A flat-topped battery hangs under a square tube in a small aircraft, held by two straps. A part is needed between battery and tube at each strap. The battery's place along the tube sets the craft's balance.

- Datum: the tube's axis, along Y, at the strap's middle. The tube is 8 x 8 mm.
- The battery is 48 mm wide, with its top 10 mm below the datum.
- The strap is 34 mm wide and goes round battery and part. Its buckle lies on top of the tube and reaches 21 mm to either side of the datum along Y.
- Each strap carries 13 N in a fast climb.
- Once set, the part must not creep along the tube under 10 N, even with the battery out.
- Resetting it may take one hand tool.
- Four a year.

Balance has to survive a battery change, so the strap can't be what fixes the position. The saddle has its own clamp: a slit collar round the tube, 8 mm long, closed by one screw. It sits at Y = 22 to 30 mm, just past the buckle's end.

The collar keeps the saddle's place, but nothing on the saddle locates the battery. So at each change the battery's +Y end is set flush with the collar's end on the saddle nearest to it, before the straps are drawn tight. With the straps 240 mm apart, the 300 mm battery then lies centred between them.

Under the strap the saddle is open at the top, so that the buckle can lie on the tube. A plate 48 mm wide and 4 mm thick spreads the strap's pull over the battery's full width. An 18 mm rib along the middle holds the tube's sides, with 6 mm of plastic between tube and battery.

It is printed in ABS standing on the collar's end. The layers then run round the tube, so the screw's pull stretches the collar along its layers and not across them. The tube's channel stands upright too, and needs no support.

The model, in build123d:

```python
"""Battery saddle. Lies between the battery and its rail, whose axis is the origin; a slit collar pinches the rail where the craft balances."""

from build123d import *

SLIT, LEAD_IN = 0.8, 0.5
CLEAR_D = 3.4
PILOT_D = 2.5
SLOT_PLAY = 0.2
BATTERY = (48, 300, 50)
HANGER_W = 8
SADDLE_L, SADDLE_T, SADDLE_DROP = 40, 4, 10
SADDLE_RIB, SADDLE_TOP = 18, 3
COLLAR_X, COLLAR_Y, COLLAR_TOP, COLLAR_SCREW = (-9, 12), (22, 30), 9, (8, 26)  # the saddle's clamp behind the strap
Z = Vector(0, 0, 1)
STANDING = (Align.CENTER, Align.CENTER, Align.MIN)


def block(x, y, z, mode=Mode.ADD):
    """A box between the limits x, y and z."""
    with Locations([(x[0], y[0], z[0])]):
        return Box(x[1] - x[0], y[1] - y[0], z[1] - z[0], align=Align.MIN, mode=mode)


def post(d, at, way, length, mode=Mode.ADD):
    with Locations(Plane(origin=at, z_dir=way)):
        Cylinder(d / 2, length, align=STANDING, mode=mode)


def hole(d, at, way, depth):
    post(d, at, way, depth, Mode.SUBTRACT)


def pinch_hole(at, way, jaw, depth):
    """Clearance through the jaw, and a pilot for the thread-forming screw beyond it."""
    hole(CLEAR_D, at, way, jaw)
    hole(PILOT_D, at, way, depth)


def both(size):
    return -size / 2, size / 2


length, rail = (-SADDLE_L / 2, COLLAR_Y[1]), HANGER_W / 2
with BuildPart() as saddle:
    block(both(BATTERY[0]), length, (-SADDLE_DROP, SADDLE_T - SADDLE_DROP))
    block(both(SADDLE_RIB), length, (-SADDLE_DROP, SADDLE_TOP))
    fillet(saddle.edges().filter_by(Axis.Y).group_by(Axis.Z)[1].filter_by(lambda e: abs(e.center().X) < SADDLE_RIB), 2)
    with BuildSketch(Plane.XZ.offset(-COLLAR_Y[1])), Locations((COLLAR_X[0], -SADDLE_DROP)):
        RectangleRounded(COLLAR_X[1] - COLLAR_X[0], COLLAR_TOP + SADDLE_DROP, 1, align=Align.MIN)
    extrude(amount=COLLAR_Y[1] - COLLAR_Y[0])
    block(both(HANGER_W + SLOT_PLAY), length, both(HANGER_W), Mode.SUBTRACT)  # as drawn shut
    chamfer(saddle.faces().sort_by(Axis.Y)[-1].inner_wires()[0].edges(), LEAD_IN)
    block((0, COLLAR_X[1]), COLLAR_Y, (rail - SLIT, rail), Mode.SUBTRACT)
    pinch_hole((*COLLAR_SCREW, COLLAR_TOP), -Z, COLLAR_TOP - rail, 16)

result = saddle.part
```
